In a robot arm's turning drum hangs the motor that lifts the arm, by a belt that climbs out through the deck. Design the support between deck and motor. Origin: drum axis at the deck's underside; y across, z up.

Requirements:
- Deck: four M4 threads at x ±27, y -14 and -32.
- Motor: its 6 mm plate ends at y -42.5, with the shaft at z -53 pointing to -y. The plate has four M4 threads on a 57 mm square about the shaft.
- The motor slides 2 mm each way in z to tension the belt.
- Its pulley, 20 mm across, is fitted beforehand and must pass through. The belt runs at y -53, and its slot in the deck starts at y -46.5.
- Belt pull 93 N upwards at the peak.
- Room: drum bore 127 mm, floor at z -90. Four pillars carry the deck at x ±40.3, y ±40.3: hexagons 7 mm across flats, with corners pointing along x.
- 100 a year.

Two flat faces at a right angle make this a bracket with one bend, cut by laser from 4 mm aluminium 5052-H32. Four millimetres is also all the room there is between the motor's plate at y -42.5 and the belt's slot at y -46.5.

The belt pulls 21 mm outside the nearer row of deck screws. Across that row 61 mm of width remain, so the stress is 93 x 21 / (61 x 4² / 6) = 12 MPa before belt pretension, which is low for this alloy.

The bracket is 70 mm wide, which leaves 1.3 mm to the pillar on each side, and reaches down to z -89, 1 mm above the floor. Four upright slots of 8.5 x 4.5 mm give the 2 mm of travel each way. The middle slot is 22 mm wide and 26 mm high, so the pulley passes with 1 mm on each side at any setting. The deck holes are drilled after bending, so that spread in the bend does not shift them.

The part in CadQuery (millimetres):

```python
"""Motor wall. A bent bracket that hangs under the deck. The shoulder motor slides on it to tension the belt.
The deck's underside, the brief's z = 0, is at z = 152 here."""

import math
import cadquery as cq

SHOULDER_Z = 243
SHOULDER_BELT = {"pitch": 3, "length": 345, "small": 18, "large": 20}  # HTD 3M


def centres(belt):
    """The distance between two pulleys at which the belt is taut."""
    spare = belt["length"] - belt["pitch"] * (belt["small"] + belt["large"]) / 2
    step = belt["pitch"] * (belt["large"] - belt["small"]) / math.pi
    return round((spare + math.sqrt(spare**2 - 2 * step**2)) / 4, 1)


TRAVEL = 2
DECK_Z = 158
DECK_T = 6
CEILING_Z = DECK_Z - DECK_T
MOTOR_WALL_W, MOTOR_WALL_BEND, MOTOR_WALL_FOOT, MOTOR_WALL_END = 70, 5, 63, -8
MOTOR_WALL_SCREWS = [(x, y) for x in (-27, 27) for y in (-32, -14)]
SHOULDER_MOTOR_Z = SHOULDER_Z - centres(SHOULDER_BELT)
SHOULDER_MOTOR_Y = -36.5
SHOULDER_PLATE_T = 6
MOTOR_WALL = 4
MOTOR_WALL_Y = SHOULDER_MOTOR_Y - SHOULDER_PLATE_T
TENSION_SCREWS = [(x, z) for x in (-28.5, 28.5) for z in (-28.5, 28.5)]

CLEAR = {2: 2.4, 2.5: 2.9, 3: 3.4, 4: 4.5, 5: 5.5}


def motor_wall_slots():
    return (
        cq.Workplane("XZ", origin=(0, MOTOR_WALL_Y, SHOULDER_MOTOR_Z))
        .pushPoints(TENSION_SCREWS)
        .slot2D(CLEAR[4] + 2 * TRAVEL, CLEAR[4], 90)
        .pushPoints([(0, 0)])
        .slot2D(22 + 2 * TRAVEL, 22, 90)
        .extrude(MOTOR_WALL)
    )


inner, outer, under = MOTOR_WALL_Y, MOTOR_WALL_Y - MOTOR_WALL, CEILING_Z - MOTOR_WALL
wall = (
    cq.Workplane("YZ")
    .moveTo(outer, MOTOR_WALL_FOOT)
    .lineTo(inner, MOTOR_WALL_FOOT)
    .lineTo(inner, under - MOTOR_WALL_BEND)
    .tangentArcPoint((inner + MOTOR_WALL_BEND, under), relative=False)
    .lineTo(MOTOR_WALL_END, under)
    .lineTo(MOTOR_WALL_END, CEILING_Z)
    .lineTo(inner + MOTOR_WALL_BEND, CEILING_Z)
    .tangentArcPoint((outer, under - MOTOR_WALL_BEND), relative=False)
    .close()
    .extrude(MOTOR_WALL_W / 2, both=True)
)
screw_holes = (
    cq.Workplane("XY", origin=(0, 0, under))
    .pushPoints(MOTOR_WALL_SCREWS)
    .circle(CLEAR[4] / 2)
    .extrude(MOTOR_WALL)
)

result = wall.cut(motor_wall_slots()).cut(screw_holes)
```
